A relay needs a coloured indicator that fills a small window when the contacts have moved and leaves it empty when they haven't. The armature moves too little to be seen, so the indicator must enlarge its travel. Datum: the axis of its bearing, at the bearing's outer face.

- Bearing: hole 1.25, 2.0 deep, in a plastic wall.
- Drive: a round knuckle, 1.3 diameter, on the armature's carrier. At rest it is 3.85 behind and 3.13 below the axis; it moves 0.55 rearward. It reaches from 0.45 inward to 0.75 outward of the bearing's face, on a leg 1.0 wide that comes from above. The carrier's bar reaches as far outward; at rest it comes to 1.36 behind the axis, between 2.0 and 7.4 above it.
- Window: seen opening 1.8 front to back and 3.4 across, centred 0.8 behind the axis, from 0.45 to 3.85 inward of the bearing's face.
- Clear roof 15.9 above the axis; cover's wall 0.9 outside the bearing's face.
- It must hardly load the armature. V-0.
- 1,000,000 a year.

Enlarging 0.55 mm enough to clear a 1.8 window calls for a lever with a short arm below and a long one above. The knuckle acts 3.13 below the axis at rest and 3.2 when it has moved. The slot's own tilt uses up 0.05 of the 0.55, so without play the flag turns 0.50 / 3.2, about 9°. At 15.3 above the axis that is 2.4 mm. A fork with 0.05 of play could take 0.9° of it and leave about 2.2 mm, so the fork has none.

The vane is 2.4 front to back and 4.7 across. With the play centred, it lies level under the window when the armature is closed and covers it with 0.3 mm over at front and rear; at rest its edge is about 0.25 mm clear of the opening. Its top reaches 15.6, under the roof at 15.9.

Neither is enough for a loose pin and fork. A 1.1 pin could shift 0.075 either way in its 1.25 hole, which becomes 0.075 × (15.3 + 3.13) / 3.13 = 0.44 mm at the vane, and 0.05 of play in the fork would add 0.12. With the relay mounted front down the flag drops forward, and about 0.3 mm of colour would show in the window at rest; with the armature closed, about 0.25 mm at the window's rear edge would stay bare. So the pin is 1.2 and the slot 1.3, the knuckle's own size. The pin shifts only 0.025 either way, which is 0.15 mm at the vane and leaves about 0.1 mm to spare, both at rest and with the window covered. That is spent if pin and hole come 0.03 mm looser, or if the slot comes 0.04 mm wider than the knuckle, so pin and slot are finished in the mould to suit the hole and the knuckle as moulded.

The lower end is a fork with a 1.3 slot. One jaw is slender, 0.6 thick, and can spring, so the close fit does not make the knuckle bind: at 0.6 N a mm, a slot 0.03 too tight presses with 0.02 N. With the armature closed and the slot tilted, the knuckle's leg also bends this jaw's tip back by 0.03 mm, which takes no more force.

Lever, 1.2 pin and vane are one moulding in coloured PA6 V0. The lever is 0.6 thick, to fit beside the cover's wall, and everything draws along the pin.

CAD program (CadQuery, mm):

```python
"""Flag, drawn at rest.

Origin: the pin's axis at the lever's inner face, which runs 0.05 outside the bearing's face; x to the front, y outward, z up.
FLAG_AT, FLAG_X, FLAG_Z, POLE_X and YOKE_TOP count from the relay's own origin.
"""

import cadquery as cq

DRAFT = 0.5
FLAG_AT = (10.3, 5.8)
YOKE_TOP = 33.5
POLE_X = 5.4
SWING = 2.4  # degrees that the armature turns
KNUCKLE_X, KNUCKLE_D, FAR_KNUCKLE = 1.3, 1.3, -13.2
OPEN = cq.Location((POLE_X, 0, YOKE_TOP), (0, -SWING, 0))
FLAG_X = 11.1
FLAG_Z = 23.5
FLAG_T = 0.6
FLAG_SWING = 9.0
FLAG_PIN = 1.2  # close in its 1.25 hole, as the lever enlarges this play nearly six times
BEARING_L = 2.0
VANE_R = 15.6
VANE_W = 2.4
VANE_L = 4.7


def side(y):
    """The x-z plane at y; it extrudes toward -y."""
    return cq.Workplane("XZ", origin=(0, y, 0))


FAR_AT = (OPEN * cq.Location((KNUCKLE_X, 0, FAR_KNUCKLE))).toTuple()[0]

# A lever about its pin. The fork's slender jaw springs (0.6 N a mm), so it needs no play on the knuckle; the vane swings 2.4
kx, kz, jaw = FAR_AT[0] - FLAG_X, FAR_AT[2] - FLAG_Z, KNUCKLE_D / 2
off, vane = cq.Location((0, 0, 0), (0, -FLAG_SWING, 0)), (FLAG_AT[0] - FLAG_X, VANE_R - FLAG_T / 2)
x, _, z = (off * cq.Location((vane[0], 0, vane[1]))).toTuple()[0]
lever = [(kx - jaw - FLAG_T, kz + 0.4), (kx - jaw - FLAG_T, kz - 4.6, 1), (kx + jaw + 1, kz - 4.6, 1), (1, 0, 2), (-0.3, 7.9, 2), (x + 0.9, z),
         (x - 0.1, z), (-1.3, 7.7, 2), (-1, 0.4, 1), (kx + jaw, kz + 0.4),
         (kx + jaw, kz - 3.9, 0.6), (kx - jaw, kz - 3.9, 0.6), (kx - jaw, kz + 0.4)]

flag = side(FLAG_T).polyline([c[:2] for c in lever]).close().extrude(FLAG_T)
for u, v, r in (c for c in lever if len(c) == 3):
    flag = flag.edges("|Y").edges(cq.selectors.NearestToPointSelector((u, FLAG_T / 2, v))).fillet(r)

bearing = side(0).circle(FLAG_PIN / 2).extrude(BEARING_L)
blade = (
    side(FLAG_T)
    .moveTo(*vane)
    .rect(VANE_W, FLAG_T)
    .extrude(VANE_L, taper=DRAFT)
    .rotate((0, 0, 0), (0, 1, 0), -FLAG_SWING)
)

result = flag.union(bearing).union(blade)
```
